- Job: frame of an unfanned 4 kW servo motor. It holds the stator, joins both end castings and sheds about 170 W of winding heat.
- Datum: front end and shaft axis. Length 154 mm; it must stay within a 180 mm square.
- Steel stator, 160.16 to 160.28 mm in diameter and 100 long, enters from behind; its front face stops at 20 mm. It must stay tight when hot.
- A 4 mm dowel from the top, at 116 mm, guides the stator's keyway.
- End registers with O-rings: 158 mm front, 160 mm rear, 6.5 long.
- Each end: M8 screws at (-79.5, 44.5) and its quarter turns, entering up to 19 mm; 4 mm dowel at (-44.5, 79.5).
- Connector box on a flat 88 mm above the axis: four M3 on a 31.75 mm square centred at 130 mm, a 25 mm lead opening at 134.5 and an M4 earth screw at 105.5, 8.5 to the -x side.
- Torque reaction 63 N m; daily wash-down.
- 3,000 a year.

Everything along the length is the same except the bores and holes, so I saw it from a 6063-T6 extrusion. The section is a cross on a round barrel: the arms give metal for the M8 threads, and fifteen ribs on each side add cooling surface. Beside a screw the deep grooves give way to shallow fluted bands.

The stator seat is bored to 159.97 ± 0.02 from 20 to 120 mm, so the interference is 0.17 to 0.33 mm. The wall is 5 mm at the rib roots. The tightest fit stresses the aluminium to 0.33 / 160 x 70,000 = 144 MPa on average. The thinnest wall bears 105 MPa at a fit of 0.22, so at 0.33 it bears 105 x 0.33 / 0.22 = 158, still under the temper's 170. With both parts at 100 °C the aluminium outgrows the steel by 160 x 80 x 0.0000114 = 0.146 mm, so the loosest fit keeps 0.17 - 0.146 = 0.024. Bored to 160 like the rear register, the seat would have a loosest fit of 0.14 and come free by 0.006. The front bore is 158, and the 1 mm step is the stator's stop.

Both bores open with a 20° lead-in, so the O-rings aren't cut. The M8 threads are 22 deep. The M3 and M4 holes on top stop more than 1 mm short of the bore, so water can't follow a thread inward.

CAD program (FreeCAD, mm):

```python
"""Housing. Extruded frame; z = 0 is its front end. The stator is shrunk in from behind, against a shoulder."""

import math
import FreeCAD as App
import Part
from FreeCAD import Vector

SEAL_LEAD, SEAL_RISE = 1.5, 0.55  # 20 degree lead-in for the O-rings
PITCH = {3: 0.5, 4: 0.7, 5: 0.8, 6: 1, 8: 1.25, 12: 1.75}
FLANGE_T = 18
PAD_T = 2
HOUSING_X, HOUSING_L = -FLANGE_T - PAD_T, 154
SIDE_Y, SIDE_HALF, TOP_Z, TOP_HALF, BARREL_R = 89, 53, 88, 55, 86
RIB_T, RIB_ROOT_R, BAND_DEPTH, BAND_FLUTES = 2.2, 85, 1.2, 3  # beside a frame screw the ribs have fluted bands between them
RIBS = (0, 6.5, 13.5, 21, 28.5, 36.5, 44.5, SIDE_HALF - RIB_T / 2)  # each way from the axis
FLUTE_R, FLUTE_PITCH, STEP_FLUTES, BARREL_FLUTES, TOP_FLUTES = 0.5, 1.6, 13, 10, 12
CHANNEL_Y, CHANNEL_W = 32, 3
STATOR_D, FRONT_BORE = 160, 158
SEAT_D = 159.97  # under the stator only; at 160 the loosest fit would come free at 100 C
FRAME_SCREW_AT = (-79.5, 44.5)
FRAME_THREAD = 22
DOWEL_AT = (-44.5, 79.5)
DOWEL_D = 4
DOWEL_L = 10
DOWEL_OUT = 3
LEAD_HOLE_X, LEAD_HOLE_D = -154.5, 25
GUIDE_X = -136
POWER_X = -150
BOX_THREAD = 7.5
EARTH_AT = (24.5, -8.5)
EARTH_THREAD = 6.1
POWER = dict(flange=41.3, flange_t=3, holes=31.75, thread=34.9, high=18, bore=30.5, barrel=31.75)
STACK_X, STACK_L = -40, 100
FLIP = App.Rotation(Vector(1, 0, 0), 180)
ORIGIN, AXIS = Vector(0, 0, 0), Vector(0, 0, 1)


def spun(x, y, angle):
    a = math.radians(angle)
    return x * math.cos(a) - y * math.sin(a), x * math.sin(a) + y * math.cos(a)


FRAME_SCREWS = [spun(*FRAME_SCREW_AT, 90 * k) for k in range(4)]
BOX_SCREWS = [(u * POWER["holes"] / 2, v * POWER["holes"] / 2) for u, v in ((1, 1), (-1, 1), (-1, -1), (1, -1))]


def profile(*points):
    """Half the section of a round piece, from (radius, z) corners."""
    corners = [Vector(r, 0, z) for r, z in points]
    return Part.Face(Part.makePolygon(corners + corners[:1]))


def drilled_depth(d, thread):
    return thread + 1.5 * PITCH[d] + 0.05


def tapped(d, thread):
    """A blind tapped hole under z = 0, with its chamfer."""
    r, core, floor = d / 2, round(d - PITCH[d] + 0.01, 1) / 2, drilled_depth(d, thread)
    section = profile((0, 0), (r + 0.3, 0), (r, -0.3), (r, -thread), (core, -thread), (core, -floor), (0, -floor))
    return section.revolve(ORIGIN, AXIS, 360)


def countersunk(d, depth):
    """A plain hole under z = 0, with its chamfer."""
    r = d / 2
    return profile((0, 0), (r + 0.3, 0), (r, -0.3), (r, -depth), (0, -depth)).revolve(ORIGIN, AXIS, 360)


def placed(shape, frame, x=0, y=0):
    """The shape at (x, y) in a frame."""
    return shape.transformed((frame * App.Placement(Vector(x, y, 0), App.Rotation())).toMatrix())


def flute(x, y, angle=0, r=FLUTE_R):
    """A cutter along the whole frame, its seam turned to the open side."""
    cutter = Part.makeCylinder(r, HOUSING_L + 2, Vector(x, y, -HOUSING_L - 1))
    return cutter.rotated(Vector(x, y, 0), AXIS, angle)


def housing_extrusion():
    ribs = sorted({way * z for z in RIBS for way in (1, -1)})
    gaps = [((low + high) / 2, high - low - RIB_T, high < -RIBS[4]) for low, high in zip(ribs, ribs[1:])]  # middle, width, and whether it lies beside a screw

    root = Part.makeCylinder(RIB_ROOT_R, HOUSING_L + 4, Vector(0, 0, -HOUSING_L - 2))
    grooves, flutes = [], []
    for middle, width, band in gaps:
        inner = SIDE_Y - BAND_DEPTH if band else SIDE_Y / 2
        groove = Part.makeBox(SIDE_Y + 5 - inner, width, HOUSING_L + 2, Vector(inner, middle - width / 2, -HOUSING_L - 1))
        if band:
            for k in range(BAND_FLUTES):
                flutes.append(flute(inner, middle + (k - (BAND_FLUTES - 1) / 2) * FLUTE_PITCH))
        else:
            groove = groove.cut(root)
        floor = [e for e in groove.Edges if e.Length > HOUSING_L and e.CenterOfMass.x < SIDE_Y]
        grooves.append(groove.makeFillet(0.4 if band else 1, floor))
    grooves += [g.rotated(ORIGIN, AXIS, 180) for g in grooves]
    flutes += [f.rotated(ORIGIN, AXIS, 180) for f in flutes]

    # x, y, direction of the open side, radius; for one quarter of the section
    quarter = [(TOP_HALF, TOP_Z - (k + 1) * FLUTE_PITCH, 0, FLUTE_R) for k in range(STEP_FLUTES)]
    quarter += [(TOP_HALF - (k + 1) * FLUTE_PITCH, TOP_Z, 90, FLUTE_R) for k in range(TOP_FLUTES)]
    step, first = math.degrees(FLUTE_PITCH / BARREL_R), math.degrees(math.asin(SIDE_HALF / BARREL_R))
    for k in range(BARREL_FLUTES):
        angle = first + (k + 1) * step
        quarter.append((*spun(BARREL_R, 0, angle), angle, FLUTE_R))
    quarter.append((CHANNEL_Y, TOP_Z, 90, CHANNEL_W / 2))
    for x, y, angle, r in quarter:
        flutes += [flute(x, y, angle, r), flute(-x, y, 180 - angle, r),
                   flute(-x, -y, 180 + angle, r), flute(x, -y, -angle, r)]

    sides = Part.makeBox(2 * SIDE_Y, 2 * SIDE_HALF, HOUSING_L, Vector(-SIDE_Y, -SIDE_HALF, -HOUSING_L))
    top = Part.makeBox(2 * TOP_HALF, 2 * TOP_Z, HOUSING_L, Vector(-TOP_HALF, -TOP_Z, -HOUSING_L))
    barrel = Part.makeCylinder(BARREL_R, HOUSING_L, Vector(0, 0, -HOUSING_L))
    body = sides.multiFuse([top, barrel]).removeSplitter().cut(grooves)
    tips = [e for e in body.Edges if e.Length > HOUSING_L - 1 and abs(e.CenterOfMass.x) > SIDE_Y - 0.01]
    return body.makeFillet(0.7, tips).cut(flutes)


HOUSING_TOP = App.Placement(Vector(0, TOP_Z, POWER_X - HOUSING_X),
                            App.Rotation(Vector(0, 0, 1), Vector(1, 0, 0), Vector(0, 1, 0), "ZXY"))
STATOR_STOP = STACK_X - HOUSING_X

front, seat, rear = FRONT_BORE / 2, SEAT_D / 2, STATOR_D / 2
bore = profile((0, 0), (front + SEAL_RISE, 0), (front, -SEAL_LEAD), (front, STATOR_STOP), (seat, STATOR_STOP), (seat, STATOR_STOP - STACK_L), (rear, STATOR_STOP - STACK_L),
               (rear, SEAL_LEAD - HOUSING_L), (rear + SEAL_RISE, -HOUSING_L), (0, -HOUSING_L)).revolve(ORIGIN, AXIS, 360)
housing = housing_extrusion().cut(bore)

holes = []
for z, turn in ((0, App.Rotation()), (-HOUSING_L, FLIP)):
    for x, y in FRAME_SCREWS:
        holes.append(placed(tapped(8, FRAME_THREAD), App.Placement(Vector(x, y, z), turn)))
    holes.append(placed(countersunk(DOWEL_D, DOWEL_L - DOWEL_OUT + 1), App.Placement(Vector(*DOWEL_AT, z), turn)))
holes.append(placed(countersunk(LEAD_HOLE_D, 12), HOUSING_TOP, LEAD_HOLE_X - POWER_X))
for x, y in BOX_SCREWS:
    holes.append(placed(tapped(3, BOX_THREAD), HOUSING_TOP, x, y))
holes.append(placed(tapped(4, EARTH_THREAD), HOUSING_TOP, *EARTH_AT))
holes.append(placed(countersunk(DOWEL_D, DOWEL_L), HOUSING_TOP, GUIDE_X - POWER_X))

result = housing.cut(holes).removeSplitter()
Part.show(result)
```
